Four motor drivers in a closed vehicle need a common mount that also takes away their heat.

- Drivers: 80 x 124 mm, 0.42 kg each, with a flat base that gives off the heat. Each has an M4 screw at both ends, 136 mm apart, driven from above.
- Together they lose about 20 W on average.
- The mount rests on four steel tabs on two bulkheads, whose faces are 364 mm apart. Above the tabs, rubber grommets stand 2.2 mm out of these faces. The tabs have M4 threads, 170 mm apart across and 334 mm apart lengthwise.
- Across, there are 19 mm free beyond the inner threads and 33 mm beyond the outer ones.
- It is lowered in from above with the drivers on it, and screwed down from above.
- The bulkheads are welded, so their tabs may be a little out of place.

Heat asks for aluminium with a large free surface; the lift-in assembly asks for a stiff tray. A 3 mm 5052 sheet, laser cut and bent up along both long sides, is both. It is 210 x 356 mm, which leaves 4 mm to each bulkhead on the way down, and 1.8 mm to the grommets.

The drivers stand two by two, with 20 mm between them across and 36 mm lengthwise. Underside and lips offer about 0.088 m². Bare aluminium hardly radiates, and most of this surface faces down: at some 5 W/m²K, 20 W would warm the drivers by about 46 K over the air in the vehicle. So the sheet must be anodised before the clinch nuts go in; at 10 W/m²K, 20 W then warms them by some 23 K. The 18 mm lips stiffen the long span between the tabs.

Eight 5.4 mm holes take clinch nuts, since 3 mm of aluminium is thin for an M4 thread that gets reused, and nobody can hold a nut underneath. The four tab holes are 5.5 mm for M4 screws, so the tabs may be 0.75 mm out. They lie beyond the drivers' ends, where a key reaches them.

CAD program (build123d, mm):

```python
"""Heat plate, drawn about its own middle with the lips up; the inner threads lie on its +x side."""

from build123d import *

BULKHEAD_Y = 182
TRAY_X = 190
TRAY_W = 210
TRAY_H = 18
TRAY_T = 3
TRAY_GAP = 4
TAB, TAB_X = (24, 30, 5), (100, 270)
TAB_Y = BULKHEAD_Y - TAB[1] / 2
EAR = 6
UNITS = {  # case, and the plugs or studs on its top
    "Servo driver": ((80, 124, 32), {use: (48 * (k % 2) - 24, 24 * (k // 2) - 48)
                                     for k, use in enumerate(("power", "motor", "limit", "encoder", "logic 1", "logic 2", "sto 1", "sto 2", "can 1", "can 2"))}),
    "Contactor": ((46, 48, 56), {"a": (-13, 10), "b": (13, 10), "coil and mirror": (0, -15)}),
    "Precharge unit": ((46, 56, 40), {"in": (13, 16), "out": (-13, -16), "minus": (13, -16)}),
    "Brake chopper": ((60, 110, 40), {"bus": (20, 40)}),
    "Charge diode": ((30, 56, 26), {"in": (0, 17), "out": (0, -17)}),
    "Fuse holder": ((30, 56, 32), {"out": (0, -17), "in": (0, 17)}),
    "Converter": ((66, 90, 36), {"in": (-22, 32), "remote": (22, 32), "out": (22, -32)}),
    "Bus block": ((50, 100, 26), {**{f"{pole} {k + 1}": (-12, y + 16 * k) for pole, y in (("plus", -40), ("minus", 8)) for k in range(3)},
                                  **{f"way {k + 1}": (12, 16 * k - 40) for k in range(6)}}),  # a way is a fused two-pole plug
    "Safety controller": ((112, 96, 50), {use: (22 * (k % 5) - 44, 24 * (k // 5) - 36) for k, use in enumerate((
        "board", "run", "scanner", "fields", "service",
        "supply", "edge", "right speed", "right brake", "release",
        "output supply", "switch", "left ramp", "right ramp", "left speed",
        "coil 1", "coil 2", "sto", "reset", "left brake"))}),
    "Computer": ((110, 150, 48), {use: (42, 28 * k - 56) for k, use in enumerate(("display", "supply", "scanner", "can", "radio"))}),
    "Radio": ((46, 64, 22), {"lan": (0, -18)}),
    "Sonar controller": ((56, 84, 24), {"bus": (0, 0), **{f"p{k}": (32 * (k % 2) - 16, 28 * (k // 2) - 28) for k in range(6)}}),
    "Inertial sensor": ((36, 36, 16), {"bus": (0, 0)}),
    "Dock receiver": ((26, 72, 30), {"bus": (-4, 24)}),
}
ON_HEAT_PLATE = [("Servo driver", x, y, 0) for x in (50, -50) for y in (-80, 80)]  # unit, x, y, turn
CLEAR = {3: 3.4, 4: 4.5, 5: 5.5, 6: 6.6, 8: 9}
CLINCH_HOLE = 5.4
DOWN = (Align.CENTER, Align.CENTER, Align.MAX)
SIDES = (1, -1)


def bent(plane, points, t, r=None):
    """The section of a bent sheet, from the corners of its middle line; the inside radius is one thickness unless given."""
    with BuildSketch(plane) as section:
        with BuildLine():
            FilletPolyline(*points, radius=(r or t) + t / 2)
        trace(line_width=t)
    return section.sketch


def holes(points, d, z, depth):
    """Holes down from the height z."""
    with Locations(*[(x, y, z) for x, y in points]):
        Cylinder(d / 2, depth, align=DOWN, mode=Mode.SUBTRACT)


def unit_ears(name):
    return [(0, k * (UNITS[name][0][1] / 2 + EAR)) for k in SIDES]


def unit_screws(layout):
    """Where the ears of the units on a tray lie."""
    return [tuple(Vector(x, y) + Vector(*ear).rotate(Axis.Z, turn))[:2] for name, x, y, turn in layout for ear in unit_ears(name)]


def tray_screws(side):
    return [(side * x, j * TAB_Y) for j in (-1, 1) for x in TAB_X]


layout = ON_HEAT_PLATE
side = -1

t, x = TRAY_T, (TRAY_W - TRAY_T) / 2
with BuildPart() as part:
    extrude(bent(Plane.XZ, [(-x, TRAY_H), (-x, t / 2), (x, t / 2), (x, TRAY_H)], t, 1.5 * t), BULKHEAD_Y - TRAY_GAP, both=True)
    holes(unit_screws(layout), CLINCH_HOLE, t, t)
    holes([(x - side * TRAY_X, y) for x, y in tray_screws(side)], CLEAR[5], t, t)

result = part.part
```
